Behind the discs of a robot-joint reducer, this part closes the turning carrier and holds the rear ends of three crankshafts. Heights z are from the housing flange; the rear is negative.

- Carrier: three post ends at z = -28, at 0, 120 and 240 degrees. M10 threads at radius 52, 14 degrees either side of each post's middle; 10 mm taper pins (1 : 50) at radii 37, 39 and 39.
- Cranks at radius 42, at 60, 180 and 300 degrees: bearing cups 40 mm, 11 mm wide, backs at z = -39.75, each kept in by a 40 mm bore circlip. Up to 20 kN each.
- Main bearing: inner ring bore 148, z = -25 to -42, then a loose spacer, 2 mm thick and 156 mm across. About 10 kN of preload; a puller must reach both.
- A 32.7 mm pinion passes the centre.
- Nothing behind z = -48.
- Torque through the joint: 1,960 N m. Yearly need: 10,000.

The plate has to carry half the torque from the cranks into the posts and clamp a bearing ring. A disc of ductile iron, sand cast and turned on both sides, does both cheaply.

It is 18 mm thick between its joint face and a shallow dish, enough for cup, circlip groove and 4.5 mm of iron behind the groove. The M10 heads sink 10 mm, flush with the dish floor, and leave 8 mm of plate under them.

The 148 mm seat ends at a rim 156 mm across and 4 mm thick, which presses on the spacer. Three notches in the rim let a puller's claws behind spacer and ring. The centre bore is 34 mm.

The taper seats are finished through plate and posts together. Then the cup and main bearing seats are ground in the pinned pair, so front and rear crank bearings line up. The odd pin radius allows only one position.

The part in build123d (millimetres):

```python
"""Rear plate."""

import math
from build123d import *

LEAD = 0.5  # lead-in of seats and bores
EDGE = 1  # chamfer of the rim's rear edge, and of the centre bore's rear mouth
STAGE_FRONT = -1
STAGE_HALF = 12  # room for one disc
STAGE_MIDDLE = STAGE_FRONT - STAGE_HALF
STAGE_REAR = STAGE_MIDDLE - STAGE_HALF
MAIN_BORE = 148
MAIN_W = 17
MAIN_SEAT = MAIN_BORE + 0.02  # k6
SPACER_ROOM = 2  # between inner ring and rear plate, with the balls just touching
CRANKS = 3
CRANK_R = 42
CRANK_ANGLES = [360 * (k + 0.5) / CRANKS for k in range(CRANKS)]
POST_ANGLES = [360 * k / CRANKS for k in range(CRANKS)]
CARRIER_FACE = 36
CARRIER_GAP = 3  # from the discs to either half of the carrier
CENTRE_BORE = 34  # passes the robot's input pinion
POST_END = STAGE_REAR - CARRIER_GAP
LENGTH = 84
PLATE_REAR = CARRIER_FACE - LENGTH
PLATE_RIM_D = 156
PLATE_SHOULDER = STAGE_REAR - MAIN_W - SPACER_ROOM
NOTCH_D, NOTCH_R = 16, 82.5  # in the rim, for a puller's claws behind spacer and inner ring
DISH_D, DISH_DEPTH = 132, 2
DISH_FLOOR = PLATE_REAR + DISH_DEPTH
SCREW_HEAD_H = 10
SCREW_R, SCREW_SPREAD = 52, 14
SCREW_HOLE, SCREW_SINK = 11, 18
SCREW_SEAT = DISH_FLOOR + SCREW_HEAD_H
DOWEL_D, DOWEL_L, DOWEL_TAPER = 10, 32, 50  # taper pins ISO 8736, 1 : 50
DOWEL_GRIP = 0.02  # driven 1 mm past hand-tight
DOWEL_RADII = (37, 39, 39)  # one stands further in, so the plate fits one way only
DOWEL_TIP = POST_END + DOWEL_L / 2
TAPER_OD = 40
TAPER_T = 13.25
CUP_SEAT = TAPER_OD - 0.03  # N7
WASHER_T = 1.5
CUP_REAR = STAGE_REAR - WASHER_T - TAPER_T
BORE_CLIP_T, BORE_CLIP_GROOVE, BORE_CLIP_SLOT = 1.75, 42.5, 1.85  # DIN 472, 40
GROOVE_REAR = CUP_REAR - BORE_CLIP_T + BORE_CLIP_SLOT


def polar(radius, angle):
    return radius * math.cos(math.radians(angle)), radius * math.sin(math.radians(angle))


CRANK_SPOTS = [polar(CRANK_R, a) for a in CRANK_ANGLES]
SCREW_SPOTS = [polar(SCREW_R, a + side * SCREW_SPREAD) for a in POST_ANGLES for side in (-1, 1)]
DOWEL_SPOTS = [polar(r, a) for r, a in zip(DOWEL_RADII, POST_ANGLES)]
NOTCH_SPOTS = [polar(NOTCH_R, a) for a in POST_ANGLES]


def half_section(*corners):
    """The section of a round piece, from corners (diameter, z) or (diameter, z, chamfer); a negative chamfer is a fillet."""
    with BuildSketch(Plane.XZ) as section:
        Polygon(*[(c[0] / 2, c[1]) for c in corners], align=None)
        for d, z, size in (c for c in corners if len(c) == 3):
            corner = section.vertices().sort_by_distance((d / 2, z, 0))[0]
            chamfer(corner, size) if size > 0 else fillet(corner, -size)
    return section.sketch


def hole(*corners):
    """The room of a stepped hole along z, from the corners (diameter, z) of its wall."""
    with BuildPart() as room:
        ends = [(0, z) for d, z, *_ in (corners[-1], corners[0]) if d]
        revolve(half_section(*corners, *ends), Axis.Z)
    return room.part


def dowel_seat(z, lead=0.0):
    """The corner (diameter, z) of a taper pin's seat, which runs through the rear plate into a post."""
    return DOWEL_D - DOWEL_GRIP + (DOWEL_TIP - z) / DOWEL_TAPER + 2 * lead, z


def crank_bore(inner, outer, groove):
    """A cup's seat from the inner to the outer face of a carrier half, with the circlip's groove behind the cup."""
    way = math.copysign(1, outer - inner)
    groove_end = groove + way * BORE_CLIP_SLOT
    return hole((CUP_SEAT + 2 * LEAD, inner), (CUP_SEAT, inner + way * LEAD), (CUP_SEAT, groove), (BORE_CLIP_GROOVE, groove),
                (BORE_CLIP_GROOVE, groove_end), (CUP_SEAT, groove_end), (CUP_SEAT, outer - way * LEAD), (CUP_SEAT + 2 * LEAD, outer))


# Plate and carrier are a matched pair: screwed together and pinned, then their cup seats and main seats are ground in one clamping
with BuildPart() as plate:
    revolve(half_section((CENTRE_BORE, POST_END, LEAD), (MAIN_SEAT, POST_END, LEAD), (MAIN_SEAT, PLATE_SHOULDER), (PLATE_RIM_D, PLATE_SHOULDER, LEAD),
                         (PLATE_RIM_D, PLATE_REAR, EDGE), (DISH_D + 2 * DISH_DEPTH, PLATE_REAR), (DISH_D, DISH_FLOOR), (CENTRE_BORE, DISH_FLOOR, EDGE)), Axis.Z)
    with Locations(*NOTCH_SPOTS):
        add(hole((NOTCH_D, PLATE_REAR), (NOTCH_D, PLATE_SHOULDER)), mode=Mode.SUBTRACT)
    with Locations(*CRANK_SPOTS):
        add(crank_bore(POST_END, DISH_FLOOR, GROOVE_REAR), mode=Mode.SUBTRACT)
    with Locations(*SCREW_SPOTS):
        add(hole((SCREW_SINK, DISH_FLOOR), (SCREW_SINK, SCREW_SEAT), (SCREW_HOLE, SCREW_SEAT), (SCREW_HOLE, POST_END - LEAD), (SCREW_HOLE + 2 * LEAD, POST_END)), mode=Mode.SUBTRACT)
    with Locations(*DOWEL_SPOTS):
        add(hole(dowel_seat(DISH_FLOOR, LEAD), dowel_seat(DISH_FLOOR + LEAD), dowel_seat(POST_END - LEAD), dowel_seat(POST_END, LEAD)), mode=Mode.SUBTRACT)

result = plate.part
```
